A robot's control cabinet has a folded sheet shell that is open at top and bottom. One part is to close both ends.

Datum: the shell's front left corner, at the door opening.
- Shell: 475 mm wide, 363.3 mm deep, wall 1.9 mm, outside corner radius 3.9 mm, cold-rolled steel.
- On top, two upright 5 mm pins carry the unscrewed door, about 30 N in all. They stand 15 mm behind the opening, 60 and 415 mm from the left side.
- At the bottom, water must be able to drain.
- The joint is permanent, and the cabinet is coated afterwards.
- Hands meet the edges during service.
- Two per cabinet: 400 a year.

Both ends can share one blank, because the drains may lie anywhere in the floor. On top the two 5 mm holes take the door's pins; at the bottom the same holes are the drains.

I use DC01 sheet 1.9 mm thick, like the shell, so the two weld together without burning through a thinner edge. The outline is the shell's own, 363.3 × 475 mm with 3.9 mm corners, and nothing overhangs. Each pin carries only about 15 N, so the flat sheet needs no fold or stiffener.

The blank is laser-cut, and the pins are M5 clinch studs pressed into the upper lid. The outer edges are brushed back by 0.3 mm for the hands that meet them. The small holes stay sharp-edged, so the pins are held over the full thickness.

The part in OpenSCAD (millimetres):

```openscad
/*
Cabinet lid.

The origin is the rear right corner of the underside, as one faces the door; x runs to the rear, y to the left, z up. The brief's datum, the front left corner, is at x = -363.3, y = 475.
*/

$fn = 96;
eps = 0.01;

SHEET = 1.9;
PLATE = 12.7;
BEAM_X0 = -330;
CAB_X0 = -706;
CAB_X1 = BEAM_X0 - PLATE;
CAB_W = 475;
DOOR_PINS = [[15, 60], [15, CAB_W - 60]];
BEND_R = 2;
BRUSHED = 0.3;  // what is too large or too limp for the tumbler is brushed at the bench: so much comes off its cut edges

CAB_D = CAB_X1 - CAB_X0;
LID_HOLES = [for (p = DOOR_PINS) [p.x - CAB_D, p.y, 0]];  // for the door's pins; in the floor they are drains

module holes(d, length, points) {
    for (p = points)
        translate(p - [0, 0, eps])
            cylinder(d = d, h = length + 2 * eps);
}

// A flat outline with rounded corners.
module oblong(x0, x1, y0, y1, r) {
    hull()
        for (x = [x0 + r, x1 - r], y = [y0 + r, y1 - r])
            translate([x, y])
                circle(r);
}

// A sheet with its cut edges chamfered on both faces; small round holes stay square for screws and clinch nuts.
module sheet(x0, x1, y0, y1, r, t, edge) {
    hull() {
        translate([0, 0, edge])
            linear_extrude(t - 2 * edge)
                oblong(x0, x1, y0, y1, r);
        linear_extrude(t)
            oblong(x0 + edge, x1 - edge, y0 + edge, y1 - edge, r - edge);
    }
}

module lid() {
    difference() {
        sheet(-CAB_D, 0, 0, CAB_W, BEND_R + SHEET, SHEET, BRUSHED);
        holes(5, SHEET, LID_HOLES);
    }
}

lid();
```
